In the elbow of an exercise arm, a gas spring balances the forearm by pressing on a crank. This part carries the push from the spring's sliding crosshead to the crank.

Requirements:
- Datum is the crank's axis. The crankpin is of anodised aluminium, 14 mm thick, 11 mm off the axis, between cheeks 6.8 mm apart. It can be reached only from the side. The crank turns in a bore of 42 mm.
- The crosshead has a 6 mm steel pin in a fork 6.65 mm wide, whose floor is 6 mm from the pin's centre. The pins are 90 mm apart.
- The crosshead slides in a tube of 22 mm bore that begins 24 mm from the crank's axis.
- 750 N, always pushing, never pulling.
- Slow swinging by hand, through up to 250° round the crankpin; greased at assembly and then closed in.
- 60 a year.

Because the load never reverses, the crank end needs no closed eye. A half-round saddle of 7.03 mm radius sits on the crankpin and can be slipped on from the side. Its outer radius of 9.5 mm reaches 20.5 mm from the crank's axis, which leaves 0.5 mm to the bore. The other end has an eye, reamed to 6.03 mm, with a 5.5 mm outer radius that clears the fork's floor.

Phosphor bronze runs on both pins without bushes. At 6.35 mm thick it fits both gaps, and the saddle's pressure is only 750 / (14 × 6.35) = 8.4 MPa. The eye bears more, 750 / (6 × 6.35) = 20 MPa, but it only rocks slowly, by up to 7° to a side, and greased phosphor bronze stands that.

The width is limited by the tube. With the crank nearly square to it, the rod's centre line enters about 8.2 mm off centre, and the bore leaves 10.5 mm at this thickness. A shank 4 mm wide passes; 6 mm would touch. At 4 mm it carries 30 MPa and buckles only at about 4.5 kN, six times the load.

The flat outline is milled from plate, with 6 mm fillets where the shank meets its ends.

The model, in CadQuery:

```python
"""Push rod. The gas spring always presses its greased saddle on the crankpin.

The origin is the crankpin's centre, 11 mm off the crank's axis, at half the rod's thickness. X runs to the crosshead's pin, and Z along the pins.
"""

import cadquery as cq

LEVER_PIN_D = 6
CRANKPIN_D = 14
ROD_L, ROD_SECTION, ROD_EYE_R, SADDLE_R = 90, (4, 6.35), 5.5, 9.5

width, thickness = ROD_SECTION
ream = LEVER_PIN_D + 0.03

saddle = (
    cq.Workplane("XY")
    .moveTo(0, -SADDLE_R)
    .threePointArc((SADDLE_R, 0), (0, SADDLE_R))
    .close()
    .extrude(thickness / 2, both=True)
)
eye = cq.Workplane("XY").center(ROD_L, 0).circle(ROD_EYE_R).extrude(thickness / 2, both=True)
crankpin = cq.Workplane("XY").circle(CRANKPIN_D / 2 + 0.03).extrude(thickness, both=True)

rod = (
    cq.Workplane("XY")
    .box(ROD_L, width, thickness, centered=(False, True, True))
    .union(saddle)
    .union(eye)
    .edges("|Z")
    .filter(lambda e: e.Center().x > 1 and abs(abs(e.Center().y) - width / 2) < 0.01)
    .fillet(6)
    .cut(crankpin)
    .copyWorkplane(cq.Workplane("XY", origin=(0, 0, thickness / 2)))
    .pushPoints([(ROD_L, 0)])
    .cskHole(ream, ream + 0.6, 90)
)

result = rod
```
